- Sits between the two halves of a stepper rotor. The steel cores on either side have opposite magnetic polarity, and flux must not cross here.
- Shaft: 20.02 seat with knurl crests up to about 20.12; this part needn't grip it.
- Cores: 48 outside, tooth gaps down to radius 22.7. Each one faces the spacer with five pegs, 3 across and 0.25 high, at radius 16, the first at 36° and then every 72°.
- The rotor's outside is ground after assembly.
- The cores' flux normally crosses two air gaps of 0.1.
- The next core seats against it with about 2 kN.
- Up to 8 mm of length is free; 1800 rpm; 20,000 a year.

Flux stays out if the gap here is long compared with its proper path. At 3 mm it is fifteen times the two air gaps together, so I leave the rest of the free length unused. The material has to be non-magnetic and stampable: 5052-H32 sheet, pierced and blanked, then tumbled to take off the burr.

The outside is 44. That keeps it 0.7 mm inside the tooth gaps, where the grinding wheel doesn't touch it. The bore of 20.4 passes the knurl's crests with 0.14 a side, so the spacer slides on and the knurl stays sharp for the next core.

Five 3.5 mm holes go right through and take the pegs of both cores, with 0.25 to spare all round. Both cores then lie flat on the faces. The seating force spreads over about 1150 mm², which is under 2 MPa.

The part in FreeCAD (millimetres):

```python
"""Stack spacer."""

import math
import FreeCAD as App
import Part
from FreeCAD import Vector

MAGNET_D, MAGNET_BORE, MAGNET_T = 44, 20.4, 3  # the bore clears the shaft's knurl
ROTOR_PEGS, ROTOR_PEG_R, SPACER_HOLE_D = 5, 16, 3.5


def polar(r, angle):
    return r * math.cos(math.radians(angle)), r * math.sin(math.radians(angle))


ROTOR_PEG_PLACES = [polar(ROTOR_PEG_R, 360 / ROTOR_PEGS * (k + 0.5)) for k in range(ROTOR_PEGS)]


def ring(outside, bore, width):
    hole = Part.makeCylinder(bore / 2, width + 2, Vector(0, 0, -1))
    return Part.makeCylinder(outside / 2, width).cut(hole)


spacer = ring(MAGNET_D, MAGNET_BORE, MAGNET_T)
for x, y in ROTOR_PEG_PLACES:
    spacer = spacer.cut(Part.makeCylinder(SPACER_HOLE_D / 2, MAGNET_T + 2, Vector(x, y, -1)))

result = spacer
Part.show(result)
```
